- Carries the sprung roller that holds carrier tape down on the pins of an indexing wheel. The roller turns and the axle stands still.
- Datum: inner face of the rear lever, measured forward along the axis. The front lever's inner face is at 96.5 mm. Each lever is 4 mm thick with a 4.5 mm hole on the axis, and the two must swing as one stiff yoke. The yoke has 0.5 mm of side play each way on its pivot bar; the places given here hold at the middle of that play.
- The roller is 65.5 mm long. An oil-soaked bronze bush sits in each end: bore 8 mm, outside 12 mm, length 12 mm.
- The wheel's pins are 0.9 mm wide and run at 9.75 mm from the datum. They pass through a 2.5 mm groove in the roller, centred 9.25 mm from its rear end, and must never touch its sides.
- The roller presses with 25 N.
- Dry assembly room, 150 a year.

The axle has two jobs: it spaces the levers and it keeps the roller's groove over the pins. I turn it from 303 bar, which needs no coating in a dry room.

It is 96.5 mm long, the distance between the levers. An M4 thread 11 mm deep in each end lets a screw clamp each lever against a flat end face, so the three parts make a stiff yoke.

The journal is 7.95 mm for the 8 mm bushes and 66.5 mm long. The rest is 12 mm thick. That step stops the roller, which could otherwise slide 30 mm forward onto the pins. With its bushes flush, the roller has 0.5 mm of play each way on the axle, and the yoke has another 0.5 mm on its pivot bar. That leaves a pin 1.25 - 0.45 - 0.5 - 0.5 = -0.2 mm to the groove's side, where it can rub. So I ask the roller's designer to have each bush pressed in only until it stands 0.35 mm out of the roller's end. The roller's play is then 0.15 mm each way, and a pin keeps 1.25 - 0.45 - 0.15 - 0.5 = 0.15 mm. At 12 mm the shoulder matches the bush's outside, so it rubs on bronze.

Even with all 25 N at mid-span, bending is 25 x 96.5 / 4 / 49 = 12 MPa.

CAD program (FreeCAD, mm):

```python
"""Pinch axle. z runs forward from the rear lever; the shoulder keeps the roller over the pins."""

import math
import FreeCAD as App
import Part
from FreeCAD import Vector

UP = Vector(0, 0, 1)
DOWN = Vector(0, 0, -1)
ORIGIN = Vector(0, 0, 0)
PIPE = 9.73
PITCH = {3: 0.5, 4: 0.7, 5: 0.8, 6: 1, 8: 1.25, 12: 1.75, PIPE: 0.907}
TAP_DRILL = {3: 2.5, 4: 3.3, 5: 4.2, 6: 5, 8: 6.8, 12: 10.2, PIPE: 8.8}
DRILL_POINT = 118
RUN_OUT = 3  # pitches of core hole under a blind thread
SLIP = 0.05
PINCH_Y = (-58, 7.5)
LEVER_T = 4
FRONT_LEVER_Y = -92.5
REAR_LEVER_Y = 8
BAR_D = 8
BAR_BODY = 12
BAR_PLAY = 0.5
AXLE_JOURNAL = REAR_LEVER_Y - PINCH_Y[0] + BAR_PLAY  # leaves the roller 0.5 of play each way with flush bushes, and 0.15 once they stand 0.35 out of its ends, as asked


def drill_point(d):
    return d / 2 / math.tan(math.radians(DRILL_POINT / 2))


def drilled(d, point, way, depth):
    """Blind hole that ends in the drill's point."""
    hole = Part.makeCylinder(d / 2, depth, point, way)
    tip = Part.makeCone(d / 2, 0, drill_point(d), point + way * depth, way)
    return hole.fuse(tip)


def tapped(m, point, way, depth):
    """Blind thread, with the core hole running on under it."""
    thread = Part.makeCylinder(m / 2, depth, point, way)
    return thread.fuse(drilled(TAP_DRILL[m], point, way, depth + RUN_OUT * PITCH[m]))


def turned(start, *steps, edge):
    """A stepped round body along z from start; each step is (diameter, z of its end). edge chamfers both ends."""
    cylinders, z = [], start
    for d, end in steps:
        cylinders.append(Part.makeCylinder(d / 2, end - z, Vector(0, 0, z)))
        z = end
    body = cylinders[0].multiFuse(cylinders[1:]).removeSplitter()
    rims = [e for e in body.Edges if min(abs(e.CenterOfMass.z - start), abs(e.CenterOfMass.z - z)) < 1e-4]
    return body.makeChamfer(edge, rims)


def tie_bar(*steps):
    rod = turned(0, *steps, edge=0.3)
    rod = rod.cut(tapped(4, ORIGIN, UP, 11))
    rod = rod.cut(tapped(4, Vector(0, 0, steps[-1][1]), DOWN, 11))
    return rod.removeSplitter()


result = tie_bar((BAR_D - SLIP, AXLE_JOURNAL), (BAR_BODY, REAR_LEVER_Y - FRONT_LEVER_Y - LEVER_T))
Part.show(result)
```
